A gear hobbing machine's saddle is locked to the bed at four points. There an upright M20 screw, turned by hand from above, draws this part up to grip under the bed's way. With the saddle right back, one of the four stands past the way's end: it can't grip there and must stay loose.

Measure from the screw's axis and from the way's underside. The way's edge is 20 mm and the bed's side wall 85 mm from the axis, on the same side. The saddle's lip reaches from the way's edge to 40 mm on the axis's other side. Its underside is 0.06 mm lower than the way's. At one point the saddle ends 40 mm along from the axis.

The screw's thread reaches 32 mm down. The lip has a 9 mm blind hole, 18 mm deep, to stop the part turning; it is 19 mm along and 14 mm outward from the axis.

The screw pulls with 10 kN (40 N m / (0.2 × 0.020 m)). Oil and coolant reach it. 80 a year.

This is a small two-armed clamp: one end bears on the saddle's lip, the other under the way, and the screw pulls between them. I mill it from C45 flat bar, 60 × 110 × 28 mm.

The top is relieved by 1 mm between the ends, so that it bears only on a 10 mm heel and a 48 mm toe. Without the relief it could seat on the lip close to the screw and grip the way poorly. As the lip is 0.06 mm lower than the way, the plate tilts a little and bears on the heel's inner edge, 30 mm from the axis, and on the toe's tip, 70 mm from it. So the way gets 10 × 30 / 100 = 3.0 kN. The toe stops 15 mm short of the bed's wall.

The M20 thread is cut in the plate itself and has 27 mm of length. Beside that hole the bending stress is 7.0 kN × 30 mm / 4860 mm³ = 43 MPa, which is low for C45.

A reamed 8 mm hole takes a dowel that stands up into the lip's blind hole. Otherwise the plate would turn with the screw.

The model, in build123d:

```python
"""Clamp plate. Its heel bears on the saddle and its toe under the way, which is squeezed between the two."""

from build123d import *

HERE = Location()
CUT = Mode.SUBTRACT


def both(half, middle=0):
    return middle - half, middle + half


CLAMP_PLATE, CLAMP_RELIEF, CLAMP_PIN_AT = (both(30), (-40, 70), (-28, 0)), (-30, 22), Pos(19, -14)


def block(xs, ys, zs, r=0, along=Axis.Z, mode=Mode.ADD):
    """A block between limits; r rounds its edges along one axis."""
    (x0, x1), (y0, y1), (z0, z1) = sorted(xs), sorted(ys), sorted(zs)
    solid = Solid.make_box(x1 - x0, y1 - y0, z1 - z0, Plane((x0, y0, z0)))
    add(solid.fillet(r, solid.edges().filter_by(along)) if r else solid, mode=mode)


def boss(d, span, *places, mode=Mode.ADD):
    """A cylinder over span along the z axis of each place."""
    solid = Solid.make_cylinder(d / 2, abs(span[1] - span[0]), Plane.XY.offset(min(span)))
    add([solid.moved(at) for at in places or [HERE]], mode=mode)


def bore(d, span, *places):
    boss(d, span, *places, mode=CUT)


xs, _, zs = CLAMP_PLATE
with BuildPart() as plate:
    block(*CLAMP_PLATE)
    block(xs, CLAMP_RELIEF, (-1, 0), mode=CUT)
    bore(20, zs)
    bore(8, zs, CLAMP_PIN_AT)

result = plate.part
```
